- Shields a rubber drive belt from a lagged turbocharger and silencer right under it, in a helicopter's engine bay.
- Datum: the engine's rear face at the centreline, ground level; x across, y aft, z up.
- Belt: lowest point z = 847, from y = 132.5 to 252.5. It must stay below 120 °C.
- Lagging: top at z = 802 over the turbine and 810 over the silencer, with a surface of up to about 225 °C. It must not be touched.
- Engine face (y = 0): M6 threads at x = ±94, z = 843.
- Reduction gear housing, on the engine face: 190 mm round about x = 0, z = 922, so its lowest point is z = 827, from y = 0 to 40. Behind that it tapers.
- Keeper plate: aft face at y = 315, M6 screws at x = ±72, z = 868. It is fixed to the engine and moves with it.
- Load: own weight, vibration.
- It comes off whenever the belt is changed. 20 a year.

Between belt and lagging there are only 37 mm. A single sheet at z = 822 leaves 12 mm of air over the silencer's lagging, 20 over the turbine's and 24 under the belt, so both faces are cooled. Only the reduction gear housing comes closer: its lowest point is 4 mm above the sheet, so the sheet can't sit much higher. A shield resting on the exhaust would be heated by contact and pass it on.

Its supports are engine and keeper plate, which move together, so the engine's shaking doesn't strain the sheet. Two 22 mm tabs meet the engine face, and one broad tab at the back takes both keeper screws.

Stainless 304 of 0.8 mm stands the heat and weighs little. It is laser-cut and folded. It is 240 mm wide, and a 25 mm flange along each side stiffens the 316 mm span against drumming. All the bends go the same way, upward. Four 6.6 mm holes take the screws.

The model, in OpenSCAD:

```openscad
// Heat shield. A tray under the belt. It hangs on crankcase and keeper plate, clear of the exhaust, with air on both its faces.
// Here y counts from the rotor mast's axis: the engine's rear face is at y = 530.

$fn = 96;
eps = 0.01;

CLEAR_6 = 6.6;
ENGINE_Z = 940;
PULLEY_D = 180;
PEDESTAL_Y = [627.5, 817.5];
PEDESTAL_T = 25;
BELT_BACK = 3;
KEEPER_D = 12;
KEEPER_GAP = 3;
KEEPER_T = 15;
KEEPER_Y = PEDESTAL_Y[1] + PEDESTAL_T / 2;
SHIELD_W = 240;
SHIELD_Z = 822;
SHIELD_T = 0.8;
SHIELD_FLANGE = 25;
// in the engine's rear face; the sheet round a screw
SHIELD_SCREW_X = 94;
SHIELD_SCREW_Z = 843;
SHIELD_EDGE = 11;
TURBO_Y = [530, 668];

// Two bars under the lower pulley hold the slack belt in its grooves.
keeper_radius = PULLEY_D / 2 + BELT_BACK + KEEPER_GAP + KEEPER_D / 2;
keeper_screws = [for (turn = [45, 135])
    [keeper_radius * cos(turn), KEEPER_Y + KEEPER_T, ENGINE_Z - keeper_radius * sin(turn)]];
shield_screws = [for (s = [-1, 1]) [s * SHIELD_SCREW_X, TURBO_Y[0], SHIELD_SCREW_Z]];

bend = 2.5 * SHIELD_T;
keeper = keeper_screws[0];
half = SHIELD_W / 2 - bend;
front = TURBO_Y[0] + bend;
rear = keeper.y + SHIELD_T - bend;

// A flange along the edge a to b of a flat sheet, left of that edge. It bends up at a radius of 1.5 t; high is its height.
module fold(a, b, high, t) {
    r = 1.5 * t;
    steps = 24;
    along = b - a;
    outer = [for (i = [0:steps]) let (angle = 90 * i / steps)
        [(r + t) * sin(angle), (r + t) * (1 - cos(angle))]];
    inner = [for (i = [steps:-1:0]) let (angle = 90 * i / steps)
        [r * sin(angle), t + r * (1 - cos(angle))]];
    translate([b.x, b.y, 0])
        rotate(atan2(along.y, along.x) - 90)
            rotate([90, 0, 0])
                linear_extrude(norm(along))
                    polygon(concat(
                        [[-eps, 0]], outer,
                        [[r + t, high], [r, high]],
                        inner, [[-eps, t]]
                    ));
}

module drill(places, d, depth) {
    for (p = places)
        translate([p.x, p.y - eps, p.z])
            rotate([-90, 0, 0])
                cylinder(d = d, h = depth + 2 * eps);
}

difference() {
    translate([0, 0, SHIELD_Z]) {
        translate([-half, front, 0])
            cube([2 * half, rear - front, SHIELD_T]);
        fold([half, front], [half, rear], SHIELD_FLANGE, SHIELD_T);
        fold([-half, rear], [-half, front], SHIELD_FLANGE, SHIELD_T);
        fold([keeper.x + SHIELD_EDGE, rear], [-keeper.x - SHIELD_EDGE, rear],
            keeper.z + SHIELD_EDGE - SHIELD_Z, SHIELD_T);
        for (x = [-SHIELD_SCREW_X, SHIELD_SCREW_X])
            fold([x - SHIELD_EDGE, front], [x + SHIELD_EDGE, front],
                SHIELD_SCREW_Z + SHIELD_EDGE - SHIELD_Z, SHIELD_T);
    }
    drill(concat(shield_screws, keeper_screws), CLEAR_6, SHIELD_T);
}
```
